A robot's wrist pitches and yaws about two crossing axes. This part links them. Datum: where they cross; x along pitch, y along yaw.

- Pitch, ±70°: it hangs on one bearing ring with its face at x = 38, bore 22 mm, six M2.5 clearance holes on 30 mm and a 3 mm dowel at 15 mm radius. In front of the ring a plate at x = 33 leaves a 40 mm hole.
- Yaw drive: a module with its output face at y = 43, gear 50 mm across, flange seated at y = 16.5, four M2 on 45.5 mm and a 2 mm dowel; its 41.5 mm body ends at y = −32.
- Yaw's second bearing: 15 × 24 × 5, y = −43 to −48, held by a circlip. The hand's cheeks start at y = ±42.
- Cables enter through the pitch bearing and reach the module's back.
- 4.3 N·m held, 15 at peak.
- 200 a year.

The yaw module sets the barrel: 54 mm across round a 50 mm seat, and 83 long, which leaves 0.5 mm to each cheek. That wall of 2 mm is too thin for sand casting, and there are seats on three sides, so the core is milled from 6061 in three set-ups.

Toward the pitch bearing a block 40 mm wide and 38 high grows out of the barrel, blended by 9 mm radii, and stops at x = 31, short of the plate. A 36 mm spigot goes on through the plate's hole to the bearing, with a pilot in its bore and six M2.5 threads.

The second yaw bearing sits on a 15 mm stub milled in one with the core, so no separate axle can work loose.

A 17 mm bore through the spigot meets a 16 mm groove beside the motor, and the cables reach the module's back that way. Two shallow grooves run round the barrel. It is tumbled and black anodised.

CAD program (FreeCAD, mm):

```python
"""Wrist core."""

import math
import FreeCAD as App
import Part
from FreeCAD import Vector

J7_FACE = 43  # behind the wrist centre
PILOT = 2  # how far the core's pilot enters the pitch bearing
PITCH = {2: 0.4, 2.5: 0.45}  # ISO 261 coarse
LEAD = 0.5  # lead-in of milled seats
SLIP = 0.04  # comes off a spigot that slides or is bonded in its seat
JOURNAL = 0.006
DOWEL_PLAY = 0.02  # a dowel is pressed into one piece (m6 in H7) and slides into the other
END_PLAY = 0.1  # left to a shaft between its bearings, and to a circlip

# The small hollow strain-wave joint
GEAR_D, GEAR_LEN, BODY_D = 50, 23, 41.5
MOUNT_PCD, MOUNT_M, MOUNT_N = 45.5, 2, 4
SEAT_DOWEL = (2, 10)  # diameter, length
OUT_PCD, OUT_M, OUT_N = 30, 2.5, 6
OUT_DOWEL_R = 15
FLANGE = 3.5
SHAFT_BEARING = (15, 24, 5)
SHAFT_COLLAR = 17
CIRCLIPS = {15: (14.3, 1, 2.2, 1.5)}  # DIN 471: groove, thickness, width, land
LINK_DOWEL_DEPTH = 4.5
WRIST_DOWEL = (3, 16)
OVAL_FLOOR = 40
WRIST_BEARING = (22, 38, 54)  # bore, inner ring, outer ring: the small gear's output bearing, sold alone
WRIST_CORE_D, WRIST_CORE_LEN, WRIST_CORE_END, WRIST_CORE_THREAD = 54, 83, 4, 7
WRIST_BLOCK, WRIST_SPIGOT_D, WRIST_WAY, WRIST_BLEND = (31, 40, 38), 36, 17, 9  # reach, width, height
CHEEK_Y = 42
CHEEK_T = 6
EAST = App.Rotation(Vector(1, 1, 1), 120)  # z becomes +x, x becomes +y
REAR = App.Rotation(Vector(1, 0, 0), -90)  # z becomes +y
FRONT = App.Rotation(Vector(1, 0, 0), 90)  # z becomes -y
CENTRE = [(0, 0)]


def circle_of(pcd, count, start=0):
    return [(pcd / 2 * math.cos(a), pcd / 2 * math.sin(a)) for a in (math.radians(start + 360 * k / count) for k in range(count))]


def cylinder(d, z0, z1, on, x=0, y=0):
    """A cylinder between two heights along the turned z axis."""
    base = on.multVec(Vector(x, y, min(z0, z1)))
    return Part.makeCylinder(d / 2, abs(z1 - z0), base, on.multVec(Vector(0, 0, 1)))


def cone(d0, d1, z0, z1, on):
    return Part.makeCone(d0 / 2, d1 / 2, z1 - z0, on.multVec(Vector(0, 0, z0)), on.multVec(Vector(0, 0, 1)))


def ring(outer, inner, z0, z1, on):
    return cylinder(outer, z0, z1, on).cut(cylinder(inner, z0 - 1, z1 + 1, on))


def bore(d, z0, z1, on, at=CENTRE):
    return [cylinder(d, z0, z1, on, x, y) for x, y in at]


def seat(d, mouth, floor, on, past=1):
    """A bore with a lead-in at its mouth."""
    return [cylinder(d, floor, mouth - LEAD, on), cone(d, d + 2 * (LEAD + past), mouth - LEAD, mouth + past, on)]


def tapped(m, mouth, depth, on, at):
    """A blind thread below the mouth, with its tap drill three pitches deeper."""
    drill = bore(round(m - PITCH[m], 2), mouth, mouth - depth - 3 * PITCH[m], on, at)
    return drill + bore(m, mouth, mouth - depth, on, at)


def circlip_groove(d, z, on):
    """The groove for a circlip that begins at z, beside a bearing."""
    root, thickness = CIRCLIPS[d][:2]
    return ring(d + 2, root, z, z + thickness + END_PLAY, on)


def circlip_room(d):
    return CIRCLIPS[d][1] + CIRCLIPS[d][3]


def dowel_hole(d, mouth, depth, on, at):
    """A blind reamed hole below the mouth, with its drill 1 deeper."""
    return bore(round(d - 0.2, 1), mouth, mouth - depth - 1, on, at) + bore(d, mouth, mouth - depth, on, at)


WRIST_BEARING_X = OVAL_FLOOR - PILOT
J7_SHELF = J7_FACE - GEAR_LEN - FLANGE
WRIST_GROOVE_X, WRIST_GROOVE_D, WRIST_GROOVE_END = 16.5, 16, -32  # cable way beside the module
WRIST_SEAMS, WRIST_SEAM = (-26, 26), (1, 0.5)  # y; wide, deep
WRIST_STUB_D, WRIST_STUB = SHAFT_BEARING[0] + JOURNAL, CHEEK_Y + CHEEK_T + circlip_room(SHAFT_BEARING[0])


def wrist_waist():
    """The barrel with the block that reaches toward the bearing; the spigot goes on from it."""
    reach, width, height = WRIST_BLOCK
    r, y, h = WRIST_CORE_D / 2, -width / 2, height / 2
    # centre of the blend between barrel and block
    cz = h + WRIST_BLEND
    cx = math.sqrt((r + WRIST_BLEND) ** 2 - cz ** 2)
    # where the blend leaves the barrel, and its middle
    tx, tz = cx * r / (r + WRIST_BLEND), cz * r / (r + WRIST_BLEND)
    middle = Vector(tx - cx, 0, tz - cz) + Vector(0, 0, -WRIST_BLEND)
    middle.normalize()
    mx, mz = cx + WRIST_BLEND * middle.x, cz + WRIST_BLEND * middle.z
    edges = [
        Part.Arc(Vector(tx, y, tz), Vector(-r, y, 0), Vector(tx, y, -tz)).toShape(),
        Part.Arc(Vector(tx, y, -tz), Vector(mx, y, -mz), Vector(cx, y, -h)).toShape(),
        Part.LineSegment(Vector(cx, y, -h), Vector(reach, y, -h)).toShape(),
        Part.LineSegment(Vector(reach, y, -h), Vector(reach, y, h)).toShape(),
        Part.LineSegment(Vector(reach, y, h), Vector(cx, y, h)).toShape(),
        Part.Arc(Vector(cx, y, h), Vector(mx, y, mz), Vector(tx, y, tz)).toShape(),
    ]
    return Part.Face(Part.Wire(edges)).extrude(Vector(0, width, 0))


def make_wrist_core():
    reach = WRIST_BLOCK[0]
    half = WRIST_CORE_LEN / 2
    core = cylinder(WRIST_CORE_D, -half, half, REAR)
    for piece in (
        wrist_waist(),
        cylinder(WRIST_SPIGOT_D, reach, WRIST_BEARING_X, EAST),
        cylinder(WRIST_BEARING[0] - SLIP, WRIST_BEARING_X, WRIST_BEARING_X + PILOT, EAST),
        cylinder(SHAFT_COLLAR + 0.5, half, J7_FACE, FRONT),
        cylinder(WRIST_STUB_D, J7_FACE, WRIST_STUB - LEAD, FRONT),
        cone(WRIST_STUB_D, WRIST_STUB_D - 2 * LEAD, WRIST_STUB - LEAD, WRIST_STUB, FRONT),
    ):
        core = core.fuse(piece)
    core = core.removeSplitter()

    cuts = [circlip_groove(SHAFT_BEARING[0], CHEEK_Y + CHEEK_T, FRONT)]
    for y in WRIST_SEAMS:
        cuts.append(ring(WRIST_CORE_D + 1, WRIST_CORE_D - 2 * WRIST_SEAM[1], y - WRIST_SEAM[0] / 2, y + WRIST_SEAM[0] / 2, REAR))
    cuts += seat(GEAR_D, half, J7_SHELF, REAR)
    cuts += bore(BODY_D + 0.4, J7_SHELF, WRIST_CORE_END - half, REAR)
    cuts += tapped(MOUNT_M, J7_SHELF, WRIST_CORE_THREAD, REAR, circle_of(MOUNT_PCD, MOUNT_N, 180 / MOUNT_N))
    cuts += bore(WRIST_WAY, 15, WRIST_BEARING_X + PILOT, EAST)
    cuts += bore(WRIST_GROOVE_D, J7_SHELF, WRIST_GROOVE_END, REAR, [(WRIST_GROOVE_X, 0)])
    cuts += bore(SEAT_DOWEL[0] + DOWEL_PLAY, J7_SHELF, J7_SHELF - LINK_DOWEL_DEPTH, REAR, circle_of(MOUNT_PCD, 1, 360 / MOUNT_N))
    cuts += dowel_hole(WRIST_DOWEL[0], WRIST_BEARING_X, LINK_DOWEL_DEPTH, EAST, [(OUT_DOWEL_R, 0)])
    cuts += tapped(OUT_M, WRIST_BEARING_X, 6, EAST, circle_of(OUT_PCD, OUT_N, 180 / OUT_N))
    for tool in cuts:
        core = core.cut(tool)
    return core.removeSplitter()


result = make_wrist_core()
Part.show(result)
```
